In a load lock, this arm swings a door roller up to shut a wafer slot. Take the shaft axis and the arm's inner plane as datums; the actuator's housing is 3.5 mm inboard of that plane. The shaft's end is a 12.66 mm square reaching 19 mm outboard, its flats parallel and square to the arm. Two 5.5 mm holes cross it, at right angles to the arm, 4.75 and 14.25 mm out. The roller's 12.7 mm shank sits 55.5 mm from the axis and needs a seat from 7 to 19 mm out; the roller itself runs in the 7 mm inboard.

The door pushes back with 215 N across the arm. There must be no play on the shaft, and the arm must come off for seal changes. It works in vacuum, and we need 400 a year.

Play-free and removable points to a clamp. The hub is an open fork, 12.7 mm wide, that slides onto the square. A 2.4 mm slit running on to 23.5 mm from the axis lets its 5 mm limbs close. Two M5 screws pass through one limb and the shaft into threads in the other limb. An open fork can be milled; a closed square hole would need broaching.

The arm is 6061-T6, hard anodised, 19 mm thick and 15 mm high. Beside the hub the slit leaves two limbs 6.3 mm thick; sharing 215 N on 39.5 mm, each bends to about 34 MPa.

The tip is stepped to 12 mm thick to make room for the roller. The reamed seat leaves only 1.15 mm of wall, and the chamfered corners keep that wall even round the end. It is the thinnest section and needs a proof load.

The part in CadQuery (millimetres):

```python
"""Front arm."""

import cadquery as cq

CLEAR = {3: 3.4, 4: 4.5, 5: 5.5, 6: 6.6}  # ISO 273 clearance holes
SQUARE = 12.7
ARM_T = 19
ARM_L = 55.5
ARM_H = 15
HUB_H = 22.7
HUB_L = 16
FORK_END = 6.35
SLIT_W = 2.4
SLIT_L = 23.5
TIP_L, TIP_STEP, TIP_T, TIP_CHAMFER = 63, 45, 12, 4.3
ROLLER_D, ROLLER_CHAMFER = 12.7, 0.6  # seat for the 1/2 inch eccentric of the tool's door roller
NOTCH_FROM, NOTCH_TO, NOTCH_DEPTH = 40.5, 47.5, 1.5
CLAMP_YS = (4.75, 14.25)  # the clamp screws pass through the shaft

half = [(-TIP_L, ARM_H / 2 - TIP_CHAMFER), (TIP_CHAMFER - TIP_L, ARM_H / 2), (-HUB_L, ARM_H / 2), (-HUB_L, HUB_H / 2),
        (FORK_END, HUB_H / 2), (FORK_END, SQUARE / 2), (-SQUARE / 2, SQUARE / 2), (-SQUARE / 2, SLIT_W / 2), (-SLIT_L, SLIT_W / 2)]
arm = cq.Workplane("XZ").polyline([(x, -z) for x, z in half] + half[::-1]).close().extrude(ARM_T)

notch = (
    cq.Workplane("XZ")
    .center(-(NOTCH_FROM + NOTCH_TO) / 2, -ARM_H / 2)
    .rect(NOTCH_TO - NOTCH_FROM, 2 * NOTCH_DEPTH)
    .extrude(ARM_T)
)
arm = arm.cut(notch)

arm = (
    arm.copyWorkplane(cq.Workplane("XZ", origin=(-ARM_L, -ARM_T, 0)))
    .pushPoints([(0, 0)])
    .cskHole(ROLLER_D, ROLLER_D + 2 * ROLLER_CHAMFER, 90)
)

# room for the roller, on the inner side
room = cq.Workplane("XY").box(2 * (TIP_L - TIP_STEP), 2 * (ARM_T - TIP_T), HUB_H).translate((-TIP_L, 0, 0))
arm = arm.cut(room)

clamps = cq.Workplane("XY").pushPoints([(0, -y) for y in CLAMP_YS])
arm = arm.cut(clamps.circle(2.5).extrude(HUB_H))
clamps = cq.Workplane("XY").pushPoints([(0, -y) for y in CLAMP_YS])
arm = arm.cut(clamps.circle(CLEAR[5] / 2).extrude(-HUB_H))

result = arm
```
